We need an axle for the two chain sheaves at the head of a lifting mast. It goes through a solid steel crosshead, 110 mm wide, and sticks out on both sides.

From the crosshead's middle:
- each sheave turns on two ball bearings with a 30 mm bore, from 64 to 96 mm;
- a loose spacer on the axle, 9 mm long, stands between the crosshead's face and the bearings' inner rings;
- each sheave's chain runs at 80.5 mm, and its two strands together press down with 11.0 kN;
- outside the bearings a sleeve slides over the axle. It is closed by an end wall with its inner face at 116.5 mm and an 11 mm hole in the middle. The sleeve must be drawn inward, to clamp the bearings' inner rings.

The sheaves turn slowly, the axle doesn't. It must push in from one side at assembly. 200 a year.

The bearings fix the diameter at 30 mm; the question is whether that is strong enough. The worst section is at the crosshead's face, 25.5 mm from the chain: 11,000 × 25.5 / 2,651 mm³ = 106 MPa. Hardened shaft steel carries that easily.

I use ground shafting to h6. It suits the bearings and the crosshead's bore as bought, so only the ends are machined. One diameter over the whole length lets the axle push through from either side.

It is 230 mm long, and ends at 115 mm on each side. That is 1.5 mm short of the sleeve's end wall, so an end screw pulls the sleeve against the bearings and not against the axle.

Each end has an M10 thread, 19 mm deep, for that screw, and a 1 mm chamfer to start it into the bores.

The model, in build123d:

```python
"""Sheave axle. Ground shafting, h6: 106 MPa at rated load."""

from build123d import *

SIDES = (-1, 1)  # the axle's two ends
FOOT = (Align.CENTER, Align.CENTER, Align.MIN)
PITCH = {3: 0.5, 4: 0.7, 5: 0.8, 6: 1, 8: 1.25, 10: 1.5, 12: 1.75, 16: 2}  # ISO 261
CROSSHEAD_W = 110
SHEAVE_LIP = 4
SPACER_L = 9
AXLE_D = 30
SHEAVE_BEARING_W = 16
BEARINGS_W = SHEAVE_LIP + 2 * SHEAVE_BEARING_W
SHEAVE_IN = CROSSHEAD_W / 2 + SPACER_L - SHEAVE_LIP
SHEAVE_OUT = SHEAVE_IN + BEARINGS_W
SHEAVE_AXLE_HALF, AXLE_THREAD = SHEAVE_OUT + 19, 19


def facing(point, way, x=None):
    """The place at point whose z axis points along way."""
    return Plane(origin=point, x_dir=x, z_dir=way).location


def holes(points, way, d, depth):
    """Plain holes that go in along way."""
    with Locations(*[facing(p, way) for p in points]):
        Cylinder(d / 2, depth, align=FOOT, mode=Mode.SUBTRACT)


def tapped(points, way, m, depth):
    """Blind threads, drilled three pitches deeper."""
    holes(points, way, m, depth)
    holes(points, way, m - PITCH[m], depth + 3 * PITCH[m])


def outline(*corners):
    """A sketch through corners (x, y), or (x, y, r) where the corner is rounded."""
    with BuildSketch() as s:
        Polygon(*[c[:2] for c in corners], align=None)
        for x, y, r in [c for c in corners if len(c) == 3]:
            fillet(s.vertices().sort_by_distance((x, y, 0))[0], r)
    return s.sketch


def turned(*corners):
    """The half section (radius, z) of a round piece, ready to revolve about z."""
    return Plane.XZ * outline(*corners)


r, end = AXLE_D / 2, SHEAVE_AXLE_HALF
with BuildPart() as p:
    revolve(turned((0, -end), (r - 1, -end), (r, 1 - end), (r, end - 1), (r - 1, end), (0, end)), Axis.Z)
    for s in SIDES:
        tapped([(0, 0, s * end)], (0, 0, -s), 10, AXLE_THREAD)

result = p.part
```
